A toy robot's right arm is a hollow shell with a closed fist, split lengthwise; this is the half away from the body. Take the shoulder's axis and the arm's inner face as datum. The halves meet 13.8 mm out. A 2.6 mm tapping screw comes along the axis from an 18 mm hub, passes the other half's 1.5 mm wall, and ends 9 mm out. A 2.2 mm screw joins the fist 6.7 mm forward and 49.2 mm below the axis. An oval badge, 13.5 x 17 mm with a 2.45 mm peg on the axis, is glued on 21 mm out, slanted by 11°. Half a wrist band, 6 mm wide on an 18.4 mm seat, sits 4 mm forward and 42 mm below, tilted 32°, with a 2.45 mm peg 2.5 mm long. The fist takes 30 N, 53 mm from the axis. Make 100,000 a year.

The shoulder screw carries the arm. Thirty newtons outward at the fist tip the arm over the hub's upper edge, 9 mm above the screw, and pull on it with 30 × (53 + 9)/9 = 207 N. It therefore bites into a post of this outer half, 5.2 mm across, which reaches through the hollow arm to the inner wall. About 5.4 mm of full thread shares the pull over 44 mm², or 4.7 MPa.

The post is cored from both ends: a pilot hole for the screw from inside, and a 2.6 mm socket for the badge's peg from outside.

I injection mould the shell in ABS, to which trim of the same plastic can be solvent-welded. The wall is 1.5 mm, but 2.1 mm on the back of the fist, where it gets pushed, and 1.2 mm under the badge, which is glued over it. A second boss in the fist takes the small screw.

The wrist has a groove 6.2 mm wide with a peg socket square to the seam, so the half band goes on along the mould's pull. The groove leaves 1.3 mm of wall in its middle and only about 0.7 mm at its upper edge, where the welded band backs it. In its lowest 2 mm the wrist is already slimmer than the seat, by up to 0.5 mm all round, so the band bears on the upper 4 mm. Elbow folds and four fingers are modelled in the skin, so they add no pieces.

The model, in CadQuery:

```python
"""Right arm outer."""

import math
import cadquery as cq

DRAFT, PIN_DRAFT = 0.7, 0.55
PEG_D = 2.6
SCREW_D, SMALL_SCREW_D = 2.6, 2.2
PILOT_SHARE = 0.8
SHOULDER_D = 32.4
ARM_MID = 13.8  # the seam, from the shoulder's face
ARM_WALL, FIST_WALL = 1.5, 2.1  # the back of the fist is thicker, for a push on it
CAP_X, CAP_TILT, CAP_D, CAP_DROP = 21, 11, 22.5, 3.4
OVAL_W = 13.5
OVAL_H = 17
OVAL_SUNK = 0.9
OVAL_RIM = 1.5
OVAL_RIM_HIGH = 0.6
SLEEVE = [(2.5, -5, -8, 5.5, 10.5), (3.8, -12, -6, 8.6, 11), (4.5, -18, 0, 10.6, 11.4), (4.4, -24, 10, 11.5, 11.8), (2.8, -30, 22, 11.5, 11.7), (-0.2, -36, 30, 10.6, 10.7), (-4, -42, 32, 9.4, 9.4), (-7, -46.8, 32, 8, 8)]
CREASES = [(4.5, -22.5, 7, 11.3), (4.1, -25.8, 13, 11.6), (3.3, -29, 19, 11.6)]  # y, z, tilt and radius of the folds at the elbow
WRIST = SLEEVE[-2][:3]
CUFF_D = 21.8
CUFF_W = 6
CUFF_SEAT_D, CUFF_PEG_L = 18.4, 2.5
FIST_ROWS = [(3.4, -8.4, 8.4, -8, 8.4, 2.1), (7, -10, 10, -7.6, 9.4, 2.3), (11.5, -11, 11.2, -6.8, 9.8, 2.4), (21.5, -11, 11.2, -6, 9.4, 2.4)]
FIST_END = 8
FINGERS, FINGER_PITCH, FINGER_L, FINGER_W, FINGER_AT = 4, 4.9, 15, 6.8, 14
FINGER_OUT = 8.4  # from the seam
THUMB_AT, THUMB_GAP = (10.5, -7.6), (7, 2.4)
FIST_SCREW_AT = 7.5
FAR = 70  # past the outside of any shell


def tan(angle):
    return math.tan(math.radians(angle))


def polar(r, angle):
    return r * math.cos(math.radians(angle)), r * math.sin(math.radians(angle))


def section(x, y0, y1, z0, z1, n, mid, slope):
    """The upper half of an outline across X at x: y0 to y1 wide at height mid, up to z1 high. n: 2 is an ellipse, 3 is full. It leans in from mid by slope, the draft."""
    y, half, high = (y0 + y1) / 2, (y1 - y0) / 2, z1 - mid
    lean = min(slope * abs(high), 0.6 * half)
    fine = []
    for k in range(401):
        t = k * math.pi / 400
        rise = abs(math.sin(t)) ** (2 / n) if 0 < k < 400 else 0
        reach = math.copysign(abs(math.cos(t)) ** (2 / n), math.cos(t))
        fine.append(cq.Vector(x, y + (half - lean * rise) * reach, mid + high * rise))
    run = [0]
    for a, b in zip(fine, fine[1:]):
        run.append(run[-1] + (b - a).Length)
    points = [fine[0]]
    for k in range(1, 12):
        s = run[-1] * k / 12
        i = sum(r <= s for r in run) - 1
        points.append(fine[i] + (fine[i + 1] - fine[i]) * ((s - run[i]) / (run[i + 1] - run[i])))
    points.append(fine[-1])
    ways = [cq.Vector(0, -lean, way * high).normalized() * (run[-1] / 12) for way in (1, -1)]
    curve = cq.Edge.makeSpline(points, tangents=ways, parameters=list(range(13)), scale=False)
    base = cq.Edge.makeLine(cq.Vector(x, y0, mid), cq.Vector(x, y1, mid))
    return cq.Wire.assembleEdges([curve, base])


def rounded(row, depth):
    """Rows that close an end over depth with a dome."""
    x, y0, y1, z0, z1, n = row
    y, out = (y0 + y1) / 2, []
    for f in (1, 0.99, 0.97, 0.93, 0.87, 0.8, 0.7, 0.6, 0.5, 0.4, 0.3, 0.2, 0.12):
        out.append((x - depth * (1 - math.sqrt(1 - f * f)), y + (y0 - y) * f, y + (y1 - y) * f, z0 * f, z1 * f, n))
    return out


def even(rows, count):
    """Rows at even steps, on curves that pass through the given ones and never overshoot them."""
    steps = [math.hypot(b[0] - a[0], max(abs(v - u) for u, v in zip(a[1:5], b[1:5]))) for a, b in zip(rows, rows[1:])]
    rates = [[(v - u) / h for u, v in zip(a, b)] for a, b, h in zip(rows, rows[1:], steps)]
    slopes = [rates[0], *([2 * p * q / (p + q) if p * q > 0 else 0 for p, q in zip(a, b)] for a, b in zip(rates, rates[1:])), rates[-1]]
    out = []
    for i in range(count):
        s, k = i * sum(steps) / (count - 1), 0
        while k < len(steps) - 1 and s > steps[k]:
            s, k = s - steps[k], k + 1
        t, h = s / steps[k], steps[k]
        out.append([(1 + 2 * t) * (1 - t) ** 2 * a + t * (1 - t) ** 2 * h * p + t * t * (3 - 2 * t) * b + t * t * (t - 1) * h * q for a, b, p, q in zip(rows[k], rows[k + 1], slopes[k], slopes[k + 1])])
    return out


def half_body(rows, at, depth, inset=0.0, count=18, past=0.6):
    """A smooth solid along X of the plane at, through rows (x, y0, y1, z0, z1, n), above z = 0 and a little past it.
    inset gives what lies so far under its skin. A dome closes its end over depth."""
    def slope(k, i):
        a, b = rows[max(k - 1, 0)], rows[min(k + 1, len(rows) - 1)]
        return (b[i] - a[i]) / (b[0] - a[0])

    laid = [(r[0], *(r[i] + inset * math.hypot(1, slope(k, i)) * (1 if i % 2 else -1) for i in range(1, 5)), r[5]) for k, r in enumerate(rows)]
    first = (laid[0][0] - 0.5 * inset, *laid[0][1:])
    last = (laid[-1][0] - inset, *laid[-1][1:])
    laid = even([first, *laid[1:-1], *rounded(last, depth - inset)], count)
    near = [(laid[max(k - 1, 0)], laid[min(k + 1, count - 1)]) for k in range(count)]
    steep = [min(math.hypot(1, max(abs(b[1] - a[1]), abs(b[2] - a[2])) / (b[0] - a[0])), 4) for a, b in near]
    return cq.Solid.makeLoft([section(*r, -(past + 0.1 * inset), tan(1) * s).moved(at.location) for r, s in zip(laid, steep)])


def rod(d, a, b, draft=0.0):
    """A round pin from a to b, d across at a, that widens toward b by draft."""
    a = cq.Vector(a)
    way = cq.Vector(b) - a
    if draft:
        return cq.Solid.makeCone(d / 2, d / 2 + way.Length * tan(draft), way.Length, a, way)
    return cq.Solid.makeCylinder(d / 2, way.Length, a, way)


def slab(plane, a, b):
    """A wide block along the normal of a plane, from a to b."""
    return cq.Workplane(plane).workplane(offset=a).rect(2 * FAR, 2 * FAR).extrude(b - a)


def egg(radii, centre):
    """An ellipsoid with these half axes."""
    ball = cq.Solid.makeSphere(1, cq.Vector(0, 0, 0), cq.Vector(0, 0, 1), -90, 90, 360)
    scaled = ball.transformGeometry(cq.Matrix([[radii[0], 0, 0, 0], [0, radii[1], 0, 0], [0, 0, radii[2], 0], [0, 0, 0, 1]]))
    return scaled.moved(cq.Location(centre))


def limb_plane(y, z, tilt):
    """A plane across the arm; its z runs down the arm."""
    return cq.Plane(origin=(ARM_MID, y, z), xDir=(1, 0, 0), normal=(0, -math.sin(math.radians(tilt)), -math.cos(math.radians(tilt))))


FOREARM = cq.Plane(origin=limb_plane(*WRIST).origin, xDir=limb_plane(*WRIST).zDir, normal=(1, 0, 0))
CAP = cq.Plane(origin=(CAP_X, 0, 0), xDir=(0, 1, 0), normal=(math.cos(math.radians(CAP_TILT)), 0, math.sin(math.radians(CAP_TILT))))


def shoulder_barrel(inset):
    r, cap = SHOULDER_D / 2 - inset, CAP_D / 2 - 0.3 * inset
    drop = CAP_DROP / (SHOULDER_D - CAP_D) * 2
    barrel = (
        cq.Workplane("XY")
        .polyline([(inset, 0), (inset, r - 0.7), (inset + 0.4, r - 0.3), (ARM_MID, r), (2 * ARM_MID + 4, r - 0.3), (2 * ARM_MID + 4, 0)])
        .close()
        .revolve(360, (0, 0, 0), (1, 0, 0))
    )
    top = (
        cq.Workplane("XZ")
        .polyline([(0, -30), (cap + 10, -30), (cap + 10, -inset - 10 * drop), (cap, -inset), (0, -inset)])
        .close()
        .revolve(360, (0, 0, 0), (0, 1, 0))
    )
    return barrel.intersect(cq.Workplane(obj=top.val().moved(CAP.location)))


def sleeve(inset):
    def ring(y, z, tilt, w, d):
        plane = limb_plane(y, z, tilt)
        points = [plane.toWorldCoords(((w - inset) * u, (d - inset) * v, 0)) for u, v in (polar(1, 22.5 * k + 40) for k in range(16))]
        return cq.Wire.assembleEdges([cq.Edge.makeSpline(points, periodic=True, parameters=list(range(17)))])

    return cq.Solid.makeLoft([ring(*row) for row in SLEEVE])


def oval_seat(grow):
    return (
        cq.Workplane("YZ")
        .ellipse(OVAL_W / 2 + grow, OVAL_H / 2 + grow)
        .extrude(FAR)
        .intersect(slab(CAP, OVAL_RIM_HIGH - OVAL_SUNK, 5))
    )


def oval_rim():
    w, h = OVAL_W / 2 + OVAL_RIM, OVAL_H / 2 + OVAL_RIM
    high = OVAL_RIM_HIGH + 0.3
    grow = high * tan(35)
    return (
        cq.Workplane(CAP)
        .workplane(offset=OVAL_RIM_HIGH)
        .ellipse(w, h)
        .workplane(offset=-high)
        .ellipse(w + grow, h + grow)
        .loft(ruled=True)
    )


def oval_socket():
    return rod(PEG_D, (ARM_WALL + 10, 0, 0), (FAR, 0, 0))


def thumb_gap():
    """The half moon between thumb and forefinger."""
    return egg((THUMB_GAP[0] / 2, 2 * ARM_WALL + 2, THUMB_GAP[1]), (THUMB_AT[0] + 0.5, FIST_ROWS[2][1], 0)).moved(FOREARM.location)


def arm_half(inset=0.0):
    """All of an arm that lies on the outer side of its seam."""
    arm = (
        shoulder_barrel(inset)
        .union(sleeve(inset))
        .union(half_body(FIST_ROWS, FOREARM, FIST_END, inset * FIST_WALL / ARM_WALL))
    )
    if not inset:
        creases = [cq.Solid.makeTorus(r - 0.7, 1.15).moved(limb_plane(y, z, tilt).location) for y, z, tilt, r in CREASES]
        finger = (FINGER_L / 2, FINGER_W / 2, FINGER_OUT)
        fingers = [
            egg(finger, (FINGER_AT + 0.7 * (0 < k < FINGERS - 1), (k - (FINGERS - 1) / 2) * FINGER_PITCH + 0.3, 0)).moved(FOREARM.location)
            for k in range(FINGERS)
        ]
        arm = (
            arm.union(cq.Workplane().newObject(creases))
            .union(cq.Workplane().newObject(fingers))
            .union(oval_rim())
        )
    return arm.intersect(slab("YZ", ARM_MID - 0.2 * inset, ARM_MID + FAR))


def cuff_socket():
    return rod(PEG_D, (CUFF_SEAT_D / 2 - CUFF_PEG_L - 0.5, 0, 0), (CUFF_D, 0, 0)).moved(limb_plane(*WRIST).location)


def cuff_groove():
    w = CUFF_W / 2 + 0.1
    return cq.Workplane(limb_plane(*WRIST)).workplane(offset=-w).circle(CUFF_D).circle(CUFF_SEAT_D / 2).extrude(2 * w)


def fist_boss(length):
    """The boss for the screw in the fist, with its pilot hole."""
    at, way = FOREARM.toWorldCoords((FIST_SCREW_AT, 1.5, 0)), cq.Vector(1, 0, 0)
    pilot = rod(PILOT_SHARE * SMALL_SCREW_D, at - way, at + way * (length + 1), -PIN_DRAFT)
    return cq.Workplane(obj=rod(2 * SMALL_SCREW_D, at, at + way * length, DRAFT)).cut(pilot)


def make_left_arm_outer():
    post = rod(2 * SCREW_D, (ARM_WALL, 0, 0), (CAP_X + 2, 0, 0), DRAFT)
    pilot = rod(PILOT_SHARE * SCREW_D, (ARM_WALL - 1, 0, 0), (ARM_WALL + 10, 0, 0), -PIN_DRAFT)
    return (
        arm_half()
        .cut(arm_half(ARM_WALL).cut(post).cut(fist_boss(20)))
        .union(cq.Workplane(obj=post).intersect(slab("YZ", 0, ARM_MID)))
        .cut(pilot)
        .cut(oval_socket())
        .cut(cuff_groove())
        .cut(cuff_socket())
        .cut(oval_seat(0.1))
        .cut(thumb_gap())
    )


result = make_left_arm_outer().mirror("YZ")
```
